Three removable covers of 1.5 mm steel close a cabinet against dust and splashes. Their screws are far apart, so the foam seal would push the sheet away between them. We need a stiffener for the inside of each cover, along its upper and lower edge.

Heights count from the middle of the frame's opening. The frame's opening ends at 705 mm, and the foam lies from 708 to 718 mm. One screw sits at 730 mm on the middle line; the next are at 650 mm, 360 or 380 mm to the side. The foam is 10 mm wide and presses with about 36 kPa, which is 0.36 N per mm of length. It is squeezed by only 1.5 mm, so the cover may bow by a few tenths at most.

Upright stiffeners leave 640 mm between them where they stand closest. One part should fit all six places: 1,800 a year.

What counts is bending stiffness close to the seal, at little weight. I fold a light channel from 0.8 mm DC01: a 12 mm foot, a 28 mm web and a 5 mm lip. The foot is spot welded to the cover, and both are powder coated together.

The section has a second moment of about 3,400 mm⁴. Over the 380 mm between screws, as a simple beam, it bows by 5 x 0.36 x 380⁴ / (384 x 210,000 x 3,400) = 0.14 mm. A 50 mm strip of the bare cover has only 14 mm⁴ and would let the foam open. The lip adds stiffness and steadies the web's free edge.

The web stands 702 mm from the opening's middle. It dips into the opening 3 mm from the frame, with the foot turned inward, and so comes within 6 mm of the foam.

At 630 mm long, it leaves 5 mm at each end where the uprights stand closest. The plain section fits at top and bottom when turned round.

The part in build123d (millimetres):

```python
"""Cross stiffener, along x. The web's outside lies on y = 0, which stands 702 mm from the middle of the frame's opening.
The foot lies on the cover at z = 0 and points toward that middle, to -y; +z leads into the cabinet."""

from build123d import *

RIB_T, RIB_H, RIB_FOOT, RIB_LIP = 0.8, 28, 12, 5  # a frame of light channels inside each cover keeps the seal squeezed between the screws
CROSS_RIB_L = 630


def folded(path, thickness, radius):
    """Section of a bent sheet: path is its middle line, radius the inner bend radius."""
    with BuildSketch() as section:
        with BuildLine():
            FilletPolyline(*path, radius=radius + thickness / 2)
        trace(line_width=thickness)
    return section.sketch


def prism(sketch, start, end, plane=Plane.XY, draft=0):
    """The sketch drawn out along the plane's normal; with draft it narrows toward end."""
    with BuildPart() as solid:
        for face in sketch.faces():
            face = face if face.normal_at().Z * (end - start) > 0 else -face
            extrude(plane.offset(start) * face, abs(end - start), taper=draft)
    return solid.part


length = CROSS_RIB_L

t = RIB_T / 2
with BuildPart() as stiffener:
    add(prism(folded([(-RIB_FOOT, t), (-t, t), (-t, RIB_H - t), (-RIB_LIP, RIB_H - t)], RIB_T, RIB_T), -length / 2, length / 2, Plane.YZ))

result = stiffener.part
```
